Where a stool's cloth seat hooks over the top of each leg, it rubs on a hard plastic head and carries the whole pull of that corner. A lining is needed there, three to a stool and 150,000 a year.

- Datum: the centre of the leg tube's end. The tube is 19.05 mm in diameter.
- The head is 33 mm wide and continues the tube's lower side. It ends 33 mm above the datum in a nose of 2.8 mm radius. Its upper face returns at 21° to the tube, under the seat.
- A cloth pocket encloses the head and reaches 45 mm down the tube from the datum.
- A 4 mm rivet passes through pocket and lining into the tube's lower side, 11 mm below the datum.
- Pull: 733 N, from the seat round the nose. The rivet must not be needed to carry it.
- The lining is joined to both seat and pocket, and gets wet.

The lining must turn tightly round a 2.8 mm nose under 733 N, again and again. Heavy polyester webbing does this better than another layer of seat cloth. A stock width of 25 mm covers most of the 33 mm head and takes 29 N per mm of width.

It starts 35 mm below the tube's end, inside the pocket, runs up the tube and head, turns through about 159° and laps 75 mm under the seat. The long lap gives room for a box of stitches, which hands the pull to the seat; the tail is stitched to the pocket in the same way. The flat length is about 150 mm.

A 4.1 mm hole for the rivet lies 24 mm from the tail's end, so there is ample webbing beyond it. The strip is cut and punched on a heated rule, which seals the weave against fraying.

The model, in OpenSCAD:

```openscad
// Wear strip.

$fn = 96;

LEAN = 39;
OFFSET = 19;
PIVOT_Z = 211;
TUBE_D = 19.05;
LEG_TOP = 246;
CORE_DRAFT = 0.5;
NOSE_R = 2.8;
RIVET_HOLE = 4.1;
RIVET_AT = 235;
CLOTH = 1;
SEAT_Z = 376;
// from the flat middle up to each corner
SEAT_RUN = 78;
SEAT_ANGLE = 30;
SEAT_R = 55;
WEAR_W = 25;
WEAR_TAIL = 35;
WEAR_LAP = 75;

function pos(x, y, z) = [[1, 0, 0, x], [0, 1, 0, y], [0, 0, 1, z], [0, 0, 0, 1]];

function rot_x(a) =
    [[1, 0, 0, 0], [0, cos(a), -sin(a), 0], [0, sin(a), cos(a), 0], [0, 0, 0, 1]];
function rot_y(a) =
    [[cos(a), 0, sin(a), 0], [0, 1, 0, 0], [-sin(a), 0, cos(a), 0], [0, 0, 0, 1]];
function rot_z(a) =
    [[cos(a), -sin(a), 0, 0], [sin(a), cos(a), 0, 0], [0, 0, 1, 0], [0, 0, 0, 1]];

function column(m, i) = [m[0][i], m[1][i], m[2][i]];

// Inverse of a rotation and translation
function inverse(m) = [
    for (i = [0:2]) concat(column(m, i), [-column(m, i) * column(m, 3)]),
    [0, 0, 0, 1]
];

LEG = pos(OFFSET, 0, PIVOT_Z) * rot_x(-LEAN);
TWIST = atan(OFFSET / (LEG_TOP * sin(LEAN)));  // of the seat, so that its corners meet the leg tops
SEAT = pos(0, 0, SEAT_Z) * rot_z(90 - TWIST);
FACING = rot_z(-atan(tan(TWIST) * cos(LEAN)));
CORNER = pos(0, 0, LEG_TOP)
    * FACING
    * rot_y(asin(sin(TWIST) * sin(LEAN)))
    * rot_x(CORE_DRAFT);
TO_SEAT = inverse(LEG * CORNER) * SEAT;
UNDER_SEAT = TO_SEAT * pos(SEAT_RUN, 0, SEAT_R) * rot_y(-SEAT_ANGLE) * pos(0, 0, -SEAT_R - CLOTH);
TOP_HOLE = FACING * pos(0, TUBE_D / 2, RIVET_AT) * rot_x(-90);

// The round nose touches the leg's outer side and lays the lap flat under the seat
up = column(UNDER_SEAT, 2);
under = column(UNDER_SEAT, 3);
nose_y = TUBE_D / 2 - NOSE_R;
nose_z = under.z + (up.y * (under.y - nose_y) - (NOSE_R + CLOTH / 2)) / up.z;
fold = atan2(up.z, up.y);

// A point on the nose, or further on by lap along the tangent.
function around(radius, angle, lap = 0) = [
    nose_y + radius * cos(angle) - lap * sin(angle),
    nose_z + radius * sin(angle) + lap * cos(angle)
];

function arc(radius, from, to) =
    let (steps = ceil($fn * abs(to - from) / 360))
    [for (i = [0:steps]) around(radius, from + (to - from) * i / steps)];

inner = NOSE_R;
outer = NOSE_R + CLOTH;
hole = inverse(CORNER) * TOP_HOLE;

module tape() {
    rotate([90, 0, 90])
        linear_extrude(height = WEAR_W, center = true)
            polygon(concat(
                [[nose_y + inner, -WEAR_TAIL], [nose_y + outer, -WEAR_TAIL]],
                arc(outer, 0, fold),
                [around(outer, fold, WEAR_LAP), around(inner, fold, WEAR_LAP)],
                arc(inner, fold, 0)
            ));
}

module rivet() {
    multmatrix(hole)
        cylinder(d = RIVET_HOLE, h = 4 * CLOTH, center = true);
}

difference() {
    tape();
    rivet();
}
```
